Camera gimbals of tube construction need a rigid half clamp; two facing halves grip a carbon tube of 25 mm outside diameter between flat plates. The plates lie 16 mm to each side of the tube's axis, and two M3 screws pass through both halves, 16 mm to either side of it. A pair must hold 1.5 N m of twist about the tube without slipping, and must survive being loosened and retightened whenever the camera is rebalanced. Neighbouring clamps and leads leave 10 mm along the tube and 40 mm across the screws. Under the camera, a sensor lead of 2.4 mm diameter also runs along the tube through the clamp's own height, about 9.5 mm to one side of the tube's axis and 14 mm below it, and needs a passage there. Production is 13,000 halves a year.

Holding 1.5 N m on a 25 mm tube at a friction of 0.2 takes 1,500 / (0.2 x 25) = 300 N of squeeze, or 150 N a screw. M3 screws give that easily, so the clamp can be only 6 mm wide.

Aluminium does not creep under screws that are retightened often. The half is milled on its side from flat bar, then drilled. An extruded profile cut into slices would give the same shape, but a year's need is under 100 kg, a small order for a die.

The block is 38 mm long. It stops 0.3 mm short of the tube's axis, so a pair keeps a 0.6 mm gap and the screws squeeze the tube instead of closing the joint. The crown over the tube is 3.5 mm thick. Two scallops of 3.5 mm radius lighten it, let the sensor lead pass, and leave 2.7 mm of wall to the tube and 1.3 mm to the screw holes. Beside each 3.2 mm hole 1.9 mm remains toward the tube.

CAD program (OpenSCAD, mm):

```openscad
// Metal clamp.

$fn = 96;

TUBE_D = 25;
M3_CLEAR = 3.2;
PITCH = 32;  // between a clamp's screws, and the height of a pair
HALF = PITCH / 2;
SPLIT = 0.3;  // each half stops this short of the tube's axis, so that the screws squeeze
CLAMP_W = 6;
BLOCK_L = 38;
SCALLOP_X = 9.6;
SCALLOP_R = 3.5;
eps = 0.1;

module profile() {
    difference() {
        translate([-BLOCK_L / 2, SPLIT])
            square([BLOCK_L, HALF - SPLIT]);
        circle(d = TUBE_D);
        for (x = [-SCALLOP_X, SCALLOP_X])
            translate([x, HALF])
                circle(r = SCALLOP_R);
    }
}

module clamp() {
    difference() {
        rotate([90, 0, 0])
            linear_extrude(height = CLAMP_W, center = true)
                profile();
        for (x = [-PITCH / 2, PITCH / 2])
            translate([x, 0, SPLIT - eps])
                cylinder(d = M3_CLEAR, h = HALF - SPLIT + 2 * eps);
    }
}

clamp();
```
